Fitters take this lid off to reach a servo motor's encoder plugs. Datum: the joint face on the encoder housing, z rearward.

- Housing bore: 75 mm, 4 mm deep. An O-ring of 1.5 mm cord lies in a recess 1.15 mm deep at its mouth, reaching out to 79.2 mm, and the lid has to press it.
- Threads in the housing: three M3, 8.5 mm deep, on an 88 mm circle at 18°, 138° and 258°.
- Behind the joint, plug wires loop up to z = 10; they need a circle of 68 mm at the joint, narrowing to 60 mm at the top.
- Room to the rear: 20 mm.
- Dust-tight and proof against water jets (IP65), and knocks from tools.
- 3,000 a year.

A small thin shell at 3,000 a year suits pressure die casting in A380; only the sealing side needs turning and the holes drilling.

The lid is 15 mm high with a top about 2.5 mm thick, which leaves 12.5 mm inside for wires that need 10. A pilot 74.96 mm across and 3 mm long centres it, and ends 1 mm short of the bore's floor. So the flat face outside the pilot meets the housing metal to metal and squeezes the cord from 1.5 to 1.15 mm, however hard the screws are pulled.

Three ears of 8 mm carry the screws on a rim 4.5 mm thick; M3 × 12 screws then reach 7.5 mm into the threads. Above the rim the side slopes in from 75 to 65 mm, which also lets it leave the die, with eighteen ribs round the slope.

The part in CadQuery (millimetres):

```python
"""Encoder lid."""

from math import cos, radians, sin, sqrt
import cadquery as cq

FRAME = 140
LEAD_IN = 0.5
PILOT_PLAY = 0.04
CLEARANCE = {2.5: 2.9, 3: 3.4, 4: 4.5, 6: 6.6}
DIE_STOCK = 0.5
CORE_DRAFT = 1.5
CAN_BORE = 75
LID_CIRCLE = 88
LID_EARS = 3
LID_TURN = 18
LID_EAR_D = 8
LID_SCREW = (3, 12)
LID_D, LID_RIM, LID_H, LID_CONE_D, LID_TOP_D, LID_RIBS, LID_RIB_T = 83, 4.5, 15, 75, 65, 18, 1.6
LID_WALL, LID_PILOT = 2.5, 3


def polar(radius, angle):
    return radius * cos(radians(angle)), radius * sin(radians(angle))


def bolt_circle(diameter, count, first=0):
    return [polar(diameter / 2, first + k * 360 / count) for k in range(count)]


LID_POINTS = bolt_circle(LID_CIRCLE, LID_EARS, LID_TURN)
OUTSIDE = FRAME  # a radius beyond every corner
LID_PILOT_R = (CAN_BORE - PILOT_PLAY) / 2
LID_SPIGOT = [(LID_PILOT_R - LEAD_IN, -LID_PILOT), (LID_PILOT_R, LEAD_IN - LID_PILOT), (LID_PILOT_R, 0)]


def turned(points):
    """A piece revolved about Z from its half section."""
    return cq.Workplane("XZ").polyline(points).close().revolve(360, (0, 0, 0), (0, 1, 0))


def eared_outline(diameter, circle, ear, blend=3, z=0):
    """A disc with the lid's screw ears blended into it, drawn at height z."""
    r, c, e = diameter / 2, circle / 2, ear / 2
    x = ((r + blend) ** 2 - (e + blend) ** 2 + c ** 2) / (2 * c)
    hollow, centre = cq.Vector(x, sqrt((r + blend) ** 2 - x ** 2)), cq.Vector(c, 0)
    on_disc, on_ear = hollow * (r / (r + blend)), centre + (hollow - centre) * (e / (e + blend))

    def spot(p, angle, side=1):
        turn, y = radians(angle), side * p.y
        return p.x * cos(turn) - y * sin(turn), p.x * sin(turn) + y * cos(turn)

    outline = cq.Workplane("XY", origin=(0, 0, z)).moveTo(*spot(on_disc, LID_TURN, -1))
    for angle in range(LID_TURN, 360, 360 // LID_EARS):
        outline = (
            outline.radiusArc(spot(on_ear, angle, -1), blend)
            .threePointArc(polar(c + e, angle), spot(on_ear, angle))
            .radiusArc(spot(on_disc, angle), blend)
            .radiusArc(spot(on_disc, angle + 360 / LID_EARS, -1), -r)
        )
    return outline.close()


def encoder_lid_casting():
    s, inside = DIE_STOCK, LID_PILOT_R - LID_WALL
    flange = eared_outline(LID_D, LID_CIRCLE, LID_EAR_D, z=-s).extrude(LID_RIM + s, taper=CORE_DRAFT)
    dome = turned([(0, -LID_PILOT - s), (LID_PILOT_R + s, -LID_PILOT - s), (LID_PILOT_R + s + 0.2, -s), (LID_CONE_D / 2, LID_RIM),
                   (LID_TOP_D / 2, LID_H), (0, LID_H)]).edges(">Z").fillet(2)
    casting = flange.union(dome)

    one_rib = (
        cq.Workplane("XY", origin=(0, 0, LID_RIM - 1))
        .center(LID_D / 4, 0)
        .rect(LID_D / 2, LID_RIB_T + 1)
        .extrude(LID_H - LID_RIM, taper=2)
        .intersect(turned([(LID_TOP_D / 2 - 2, 0), (LID_D / 2 - 1, 0), (LID_D / 2 - 1, LID_RIM),
                           (LID_TOP_D / 2 + 0.8, LID_H - 2.5), (LID_TOP_D / 2 - 2, LID_H - 1.5)]))
    )
    for k in range(LID_RIBS):
        casting = casting.union(one_rib.rotate((0, 0, 0), (0, 0, 1), LID_TURN + (k + 0.5) * 360 / LID_RIBS))

    cavity = turned([(0, -LID_PILOT - s), (inside, -LID_PILOT - s), (inside - 0.4, LID_RIM),
                     (LID_TOP_D / 2 - LID_WALL + 0.5, LID_H - LID_WALL), (0, LID_H - LID_WALL)]).edges(">Z").fillet(1.5)
    return casting.cut(cavity)


lid = encoder_lid_casting().cut(
    turned([(0, -LID_H), (0, -LID_PILOT), *LID_SPIGOT, (OUTSIDE, 0), (OUTSIDE, -LID_H)])
)
lid = (
    lid.copyWorkplane(cq.Workplane("XY", origin=(0, 0, LID_H)))
    .pushPoints(LID_POINTS)
    .hole(CLEARANCE[LID_SCREW[0]])
)

result = lid
```
